This piece rides on a guide that slopes at 30 degrees and holds the ball stud under one corner of a positioner's plate. 120 a year.

Datum: top face of the guide's moving bar, y downhill, z square to the slope.
- Bar 7.8 wide, 40 long, M2 threads at (0, -9) and (0, -3.5).
- The fixed walls beside the guide start at x -9 and 8.5 and end 0.4 below the datum.
- Ball centre at (0, 4.94, 8.66).
- Stud: collar 3 diameter, its underside 4.4 below the ball's centre; shank 1.97 diameter, 4.5 long, bonded. The stud must stand upright while the guide slopes, so that the plate can lean equally every way.
- Load at the ball: 10 N down and 10 N sideways.

The stud must be upright on a sloping slide, so the piece is a flat plate with a small level seat on it. I mill it from 6061: the load is small, and the drives must carry its mass.

The plate is 17 x 24 x 3.5. Two M2 screws at the uphill end hold it, with heads sunk 2.2, leaving 1.3 under them.

At the downhill end a boss 8 wide rises from y 4.8, its face inclined at 30 degrees to the plate. On the slope that face is level. It is 5.4 long, and the stud stands in its middle, so the 3 mm collar has 1.2 of seat on either side.

The stud's hole is 2.0, square to the level face and right through. It is 5.6 long on its axis, more than the 4.5 shank, and leaves 0.03 on the diameter for adhesive.

CAD program (OpenSCAD, mm):

```openscad
// Carrier.

$fn = 96;

SEAT = [2.2, 4.2, 2.2];  // M2: clearance hole, counterbore, its depth
SLOPE = 30;
CARRIER_W = 17;
CARRIER_L = 24;
CARRIER_T = 3.5;
CARRIER_HOLES = [[0, -9], [0, -3.5]];
BOSS_W = 8;
BOSS_Y = 4.8;
BOSS_H = 2.7;
STUD_SEAT = 2.7;  // level seat of the ball stud
STUD_HOLE = 2;
eps = 0.01;

// Counterbored screw hole, down from z = 0 through the plate
module seat() {
    translate([0, 0, -CARRIER_T - eps])
        cylinder(d = SEAT[0], h = CARRIER_T + 2 * eps);
    translate([0, 0, -SEAT[2]])
        cylinder(d = SEAT[1], h = SEAT[2] + eps);
}

module on_boss() {
    translate([0, BOSS_Y, CARRIER_T])
        rotate([SLOPE, 0, 0])
            translate([0, STUD_SEAT, 0])
                children();
}

module boss() {
    translate([0, 0, CARRIER_T])
        rotate([90, 0, 90])
            linear_extrude(BOSS_W, center = true)
                polygon([
                    [BOSS_Y, -eps],
                    [CARRIER_L / 2, -eps],
                    [CARRIER_L / 2, BOSS_H],
                    [BOSS_Y + BOSS_H / tan(SLOPE), BOSS_H],
                    [BOSS_Y, 0]
                ]);
}

module carrier() {
    difference() {
        union() {
            translate([-CARRIER_W / 2, -CARRIER_L / 2, 0])
                cube([CARRIER_W, CARRIER_L, CARRIER_T]);
            boss();
        }
        for (p = CARRIER_HOLES)
            translate([p[0], p[1], CARRIER_T])
                seat();
        on_boss()
            cylinder(d = STUD_HOLE, h = CARRIER_L, center = true);
    }
}

carrier();
```
